A light cage surrounds a broadcast camera that flies on ropes. Its two upright sides need a stiff tie across the top, and a motion sensor has to sit there.

Datum: the middle of the cage's width; x runs forward, from a zero 28 mm ahead of the sides' rear edges at the top.
- The sides' inner faces are 87 mm apart. At the top they reach from x = -28 to 76 mm; lower down, tails for the weights run back to x = -94 mm. The plate under the camera is screwed between them at the bottom.
- M4 screws come through each side at x = -20 and 68 mm, 4 mm above the camera's top.
- The camera's top is flat and lies directly below.
- Sensor: 30 x 24 mm, 14 g, centred at x = 22 mm, with M3 screws 10 mm ahead of and behind its middle. It steers the stabilisation, so its seat must not flex.
- Each side also carries about 1.4 kg of balance weights.
- Quantity: 20 a year. Every gram flies.

The edge screws settle the thickness. An M4 thread in the middle of an 8 mm plate keeps 2 mm of metal above and below, so I mill it from 6061-T6 plate at 8 mm. It fills the space between the sides, 104 x 87 mm, and makes a closed frame with them that the weights cannot rack easily.

Four through-windows of 30 x 16 mm take out about 40 g of some 195 g. They leave a cross of full thickness in the middle. The sensor sits on it, 6 mm clear of the windows on each side, so its seat stays stiff. Its two M3 threads go right through the plate.

The M4 threads are 9 mm deep, with core holes going a little further. They lie beyond the windows' ends at x = -13 and 61 mm, so none breaks out. The underside stays flat, as the camera's top is right below.

The part in CadQuery (millimetres):

```python
"""Top plate."""

import cadquery as cq

PITCH = {2.5: 0.45, 3: 0.5, 4: 0.7, 5: 0.8, 6: 1}
CAMERA_W = 86
PLATE_W = CAMERA_W + 1
CAGE_REAR = -28
CAGE_FRONT = 76
CAGE_SCREWS = (-20, 68)
TOP_T = 8
IMU_X = 22
BOTH = (1, -1)


def cage_threads(body, z):
    """Blind M4 threads in both sides, each with its core hole three pitches deeper."""
    d, depth = 4, 9
    for s in BOTH:
        side = cq.Workplane("XZ", origin=(0, s * PLATE_W / 2, z)).pushPoints(
            [(x, 0) for x in CAGE_SCREWS]
        )
        body = body.cut(side.circle(d / 2).extrude(s * depth))
        body = body.cut(side.circle((d - PITCH[d]) / 2).extrude(s * (depth + 3 * PITCH[d])))
    return body


middle = cq.Workplane("XY", origin=((CAGE_REAR + CAGE_FRONT) / 2, 0, 0))

windows = middle.rarray(44, 52, 2, 2).rect(30, 16).extrude(TOP_T).edges("|Z").fillet(5)

plate = (
    middle.box(CAGE_FRONT - CAGE_REAR, PLATE_W, TOP_T, centered=(True, True, False))
    .edges("|Z")
    .fillet(2)
    .cut(windows)
    .faces(">Z")
    .workplane(origin=(IMU_X, 0, TOP_T))
    .pushPoints([(s * 10, 0) for s in BOTH])
    .hole(3)
)
plate = cage_threads(plate, TOP_T / 2)

result = plate
```
